A 3.9 kg lead battery rides in a drawer that caretakers pull out of a robot, and it must neither lift out nor be shorted by a dropped tool. From the middle of its top face, the battery reaches 49 mm to each side and 75.5 mm to each end. Two bare tabs 7 mm high stand 32 mm either side of the centreline, 58 to 70 mm toward one end, and their leads leave over that end. Two 12 mm pillars with M4 threads stand 56 mm either side of the middle, their tops 7 mm above the battery, and a foam pad fills that height. On its way out, the space above the battery is 136 mm wide and 30 mm high. The battery must stay put if the drawer is turned over. Five a year.

One piece can hold the battery down and cover its terminals if it insulates, so it is sintered PA12, printed flat. A metal strap would need a separate cover.

The holding part is a bar 126 x 24 x 8 mm across the pillars. Turned over, the battery hangs on it with 3.9 x 9.81 = 38 N. Over the 112 mm between screws that is at most 38 x 112/4 = 1,064 N mm, or about 4 MPa.

From the bar a hood 88 mm wide and 3 mm thick reaches 2 mm past the battery's end. It clears the tabs by 2 mm. Side walls come down to 2 mm above the battery, and a third wall between the tabs keeps one lead's terminal off the other. The end stays open for the leads. At 126 mm the strap passes through the 136 mm space with 5 mm on each side.

The model, in build123d:

```python
"""Battery strap."""

from functools import cache
from build123d import *

SIDES = (1, -1)
CLEAR = {3: 3.4, 4: 4.5, 5: 5.5}
WALL = 3
BATTERY_L = 151
TERMINAL_H = 7
STRAP_W = 24
STRAP_T = 8
STRAP_SCREW = 56
HOOD_W = 88
HOOD_CLEAR = 2
PILLAR_D = 12


def brick(xs, ys, zs):
    (x0, x1), (y0, y1), (z0, z1) = sorted(xs), sorted(ys), sorted(zs)
    return Solid.make_box(x1 - x0, y1 - y0, z1 - z0, Plane((x0, y0, z0)))


def cut_round(holes):
    """Round faces for holes {diameter: places}, for the caller to add to a sketch or cut from it."""
    return [Pos(*spot) * Face(Wire.make_circle(d / 2)) for d, spots in holes.items() for spot in spots]


@cache
def make_strap():
    """It insulates, and its hood covers both terminals. z = 0 lies on the pillars."""
    end, top = BATTERY_L / 2 + 2, HOOD_CLEAR + WALL
    with BuildPart() as strap:
        with BuildSketch():
            RectangleRounded(2 * STRAP_SCREW + PILLAR_D + 2, STRAP_W, 3)
            add(cut_round({CLEAR[4]: [(s * STRAP_SCREW, 0) for s in SIDES]}), mode=Mode.SUBTRACT)
        extrude(amount=STRAP_T)
        add(brick((-HOOD_W / 2, HOOD_W / 2), (0, end), (HOOD_CLEAR, top)))
        with Locations([(k * (HOOD_W - WALL) / 2, 0) for k in (-1, 0, 1)]):
            add(brick((-WALL / 2, WALL / 2), (STRAP_W / 2, end), (HOOD_CLEAR - TERMINAL_H, top)))
    return strap.part


result = make_strap()
```
